A screw actuator moves a prosthetic ankle by pulling on the foot. This pin is the hinge between the two.

Measured along the pin from the outer face of the left-hand eye:
- Foot: two aluminium eyes, at 0 to 12.2 mm and 30.6 to 42.8 mm, bored 7.94 mm, with a 0.4 mm chamfer at their outer faces. The pin must sit tight in both, with no fretting.
- Actuator: two PTFE-lined bushes, bore 8 mm, at 12.4 to 19.9 mm and 22.9 to 30.4 mm. They swing on the pin at every step, by up to 43°.
- An M3 thread in the left face, 8.5 mm from the pin's axis toward the toe, is there to secure it.

Load: 8.5 kN across the pin, shared by both eyes. Sweat and splashes reach it. It goes in from the left. We need 150 a year.

The bushes need a hard, smooth, rust-resistant journal, so the pin is turned from 420 stainless, hardened and ground to 7.97 mm. That one diameter does both jobs: 0.03 mm of interference in the eyes and 0.03 mm of play in the bushes.

Shear is low: 4,250 N on 49.9 mm² is 85 MPa. Bending counts for more: with the forces at the middles of bush and eye, 4,250 N x 10 mm / 49.7 mm³ gives about 860 MPa. The tight eyes lower that, and fatigue is to be tested.

The pin reaches 42 mm under its head, 0.8 mm short of the far face, so nothing stands out there. A 0.6 mm chamfer leads it in.

A press fit alone could creep under a load that comes at each step. The head is therefore a 2 mm flag, turned round and then milled to shape, with a 3.4 mm hole for the screw. It stops the pin from turning and from walking out. The root under the flag has a 0.3 mm radius, which clears the eye's 0.4 mm chamfer, so the flag lies flat. A 0.5 mm radius would be slightly too large: it would touch the edge with the flag still 0.01 mm off the face. The smaller one is enough, as hardly any bending reaches it there.

The part in build123d (millimetres):

```python
"""Lower pin. It is pressed into the two eyes that bear the load; one screw through its flag keeps it from turning and walking. The outer face of the left-hand eye is at z = 0; the pin runs down from it, and the flag points to the toe, along -x."""

import math
from build123d import *

def turned(point, degrees, about=(0, 0)):
    """A point of a side view, turned anticlockwise about the origin and then set at another place."""
    c, s = math.cos(math.radians(degrees)), math.sin(math.radians(degrees))
    return (about[0] + point[0] * c - point[1] * s, about[1] + point[0] * s + point[1] * c)


RUNNING = 0.03
PIN_BORE, LOWER_PIN_LENGTH, LOWER_PIN_ROOT = 8, 42, 0.3  # the root clears the eye's 0.4 mm chamfer
PIN_D = PIN_BORE - RUNNING
PIN_FLAG = (8.5, 6, 3.5, 2)


def revolved(profile):
    with BuildPart() as body:
        with BuildSketch(Plane.XZ):
            Polygon(*profile, align=None)
        revolve(axis=Axis.Z)
    return body.part


def flanged_pin_profile(flange, thick, reach):
    """Half the section of a pin under its flange, before the root is rounded."""
    return [(0, -reach), (PIN_D / 2 - 0.6, -reach), (PIN_D / 2, 0.6 - reach), (PIN_D / 2, 0), (flange / 2, 0), (flange / 2, thick - 0.3), (flange / 2 - 0.3, thick), (0, thick)]


def flanged_pin(flange, thick, reach, root):
    with BuildPart() as pin:
        add(revolved(flanged_pin_profile(flange, thick, reach)))
        fillet(pin.edges().filter_by_position(Axis.Z, 0, 0).filter_by(GeomType.CIRCLE).sort_by(SortBy.RADIUS)[0], root)
    return pin.part


def flag_outline():
    far, large, small, _ = PIN_FLAG
    lean = math.degrees(math.acos((large - small) / far))
    with BuildSketch() as outline:
        Circle(large)
        with Locations((-far, 0)):
            Circle(small)
        Polygon(*(turned((r, 0), 180 + side * lean, (x, 0)) for r, x, side in ((large, 0, -1), (small, -far, -1), (small, -far, 1), (large, 0, 1))), align=None)
    return outline.face()


FLAG_BLANK = 2 * (PIN_FLAG[0] + PIN_FLAG[2] + 0.5)

with BuildPart() as pin:
    add(flanged_pin(FLAG_BLANK, PIN_FLAG[3], LOWER_PIN_LENGTH, LOWER_PIN_ROOT))
    with BuildSketch():
        add(flag_outline())
    extrude(amount=LOWER_PIN_LENGTH + 1, both=True, mode=Mode.INTERSECT)
    with Locations((-PIN_FLAG[0], 0)):
        Hole(1.7)

result = pin.part
```
